Two small wheels carry the tail of a drone along the top of an aluminium launch rail. We need the tyre that goes round each wheel's 608 bearing, 22 mm outside and 7 mm wide. The bearing's inner face stands 1 mm off the side of the saddle that holds the axle, and a clip closes the outer side; the axle's height will be set to suit your diameter. The propeller tip passes 30 mm above the rail just after launch, so stay well below that. Each wheel takes 200 N at up to 18 m/s, for a fraction of a second, in rain and grit. With 60 launchers a year, that makes 120.

The diameter is squeezed between a 22 mm bearing and a propeller at 30 mm. I take 25 mm, which leaves the tyre 1.5 mm thick and the propeller 5 mm of air. That gap is small, but a thinner tyre would win little.

Acetal runs quietly on aluminium, hardly swells in the wet, and turns cleanly at this thickness. The seat is 21.92 mm, so it grips the bearing by 0.08 mm.

At 18 m/s the wheel spins at nearly 14,000 rpm, and I don't trust a thin press fit alone. So the inner side has a lip 0.6 mm thick with a 20 mm eye. It lies in the 1 mm gap between the bearing's outer ring and the saddle, with 0.4 mm to spare, and the tyre can't walk off outward. Seat and lip are bored from bar in one chucking, so the tread runs true.

The model, in CadQuery:

```python
"""Saddle wheel. Its lip lies between the bearing's outer ring and the saddle, so that it can't walk off."""

import cadquery as cq

LEAD_IN = 0.5
WHEEL_BEARING = (8, 22, 7)
SADDLE_WHEEL_D, SADDLE_WHEEL_LIP = 25, (20, 0.6)  # low wheels, as the propeller passes over them; the bore and thickness of their lip


def turned(profile):
    """A body of revolution about z, from points (radius, z)."""
    return cq.Workplane("XZ").polyline(profile).close().revolve(360, (0, 0, 0), (0, 1, 0))


def tyre(d, back=0):
    """The section of a wheel, from its inner face over the tread to its bearing's seat."""
    r, seat, width = d / 2, WHEEL_BEARING[1] / 2 - 0.04, WHEEL_BEARING[2]
    return [(r - LEAD_IN, back), (r, back + LEAD_IN), (r, width - LEAD_IN), (r - LEAD_IN, width), (seat + 0.3, width), (seat, width - 0.3), (seat, 0)]


eye, thick = SADDLE_WHEEL_LIP

result = turned([*tyre(SADDLE_WHEEL_D, -thick), (eye / 2, 0), (eye / 2, -thick)])
```
